Each levelling leg of an outdoor survey robot has a stepper motor in an upright aluminium box. The box is a square tube, open at the top. Close it.

- Tube: 70 mm square outside, 4 mm walls, outer corner radius 6 mm.
- The motor enters from below, and the box lifts off it after two screws near its foot are removed. Nobody needs to reach in from above.
- The motor's end lies 52 mm below the tube's top; its leads bend in that space.
- Rain falls straight on the top. Cables leave through the side walls.
- People grip the box when they lift the levelling frame off, so no edge may stand out.
- Tube and closure are painted together.
- Three boxes per robot, 30 a year.

As nobody has to open the box from above, the closure can be permanent. A weld all round keeps rain out for good, whereas a screwed cover would add a gasket and four threads to maintain.

The part is then a flat plate, 70 mm square with 6 mm corners, cut by laser. It matches the tube's outline, so the joint can be dressed flush before painting and nothing catches a hand. It lies on the tube's end and takes none of the 52 mm that the leads need.

I make it 4 mm thick, like the tube's walls. Both sides of the seam then heat alike, and the edge is less likely to burn away than that of a thin sheet. The material is 5052, which welds to the tube and stands the weather even where the paint is chipped.

The part in CadQuery (millimetres):

```python
"""Motor lid."""

import cadquery as cq

MOTOR_BOX = 70
MOTOR_LID_T = 4

MOTOR_BOX_CORNER = 6


result = (
    cq.Workplane("XY")
    .rect(MOTOR_BOX, MOTOR_BOX)
    .extrude(MOTOR_LID_T)
    .edges("|Z")
    .fillet(MOTOR_BOX_CORNER)
)
```
